This sliding piece passes a spring's push to the heel of a lighter's lid arm, so that the lid snaps open or shut. All positions are from the arm's pivot axis: the heel's nose, 0.7 mm in radius and 3 mm wide, has its centre 2.5 mm behind and 2.9 mm below when shut, passes 3.83 mm below, and ends 2.94 mm in front and 2.45 mm below. An upright Ø3 bore, 0.12 mm in front of the pivot, opens into a well 7.04 × 3.1 mm with 0.8 mm corner radii and its floor 5.8 mm below. The spring, Ø2.8 outside, has its upper end 11.15 mm below with the lid open, and pushes with 14 to 23 N. One goes in each of 300 lighters a year, greased for life.

The nose travels 5.4 mm along the piece, far more than a 3 mm stem can cover, so the plunger has a long flat head. It is 6.5 mm long and 3 mm wide. On the centre line the nose stays at least 0.4 mm inside its ends, and the well's sides stop it from turning. Its ends are rounded to clear the well's cutter radii. At 1 mm thick it still clears the floor by 0.27 mm at the lowest point.

The push is up to 2.8 mm off the stem's axis and tries to tip it. The stem is therefore 7 mm long, with over 5 mm always in the bore, which keeps the side forces to about 8 N. Its diameter is 2.96 mm for a free, greased slide.

The nose rubs at every opening, so the piece is 420 stainless steel, turned, its flats milled, hardened to 52 HRC and ground.

The model, in CadQuery:

```python
"""Plunger, upright, its head lengthwise along x.

The origin is the centre of the stem's lower end; with the lid open it lies 11.15 mm below the arm's pivot axis and 0.12 mm in front of it.
"""

import math

import cadquery as cq

LEAD_IN = 0.2
ARM_THICK = 3
PLUNGER_D = 2.96
PLUNGER_LENGTH = 8
SHOE_D, SHOE_THICK = 6.5, 1  # the plunger's head lies under the whole sweep of the heel; both are greased

neck = PLUNGER_LENGTH - SHOE_THICK
stem = cq.Workplane("XY").circle(PLUNGER_D / 2).extrude(neck).faces("<Z").edges().chamfer(LEAD_IN / 2)

# the head is a disc with two flats, ARM_THICK apart
y = ARM_THICK / 2
x = math.sqrt((SHOE_D / 2) ** 2 - y**2)
shoe = (
    cq.Workplane("XY", origin=(0, 0, neck))
    .moveTo(-x, -y)
    .lineTo(x, -y)
    .threePointArc((SHOE_D / 2, 0), (x, y))
    .lineTo(-x, y)
    .threePointArc((-SHOE_D / 2, 0), (-x, -y))
    .close()
    .extrude(SHOE_THICK)
)

result = stem.union(shoe)
```
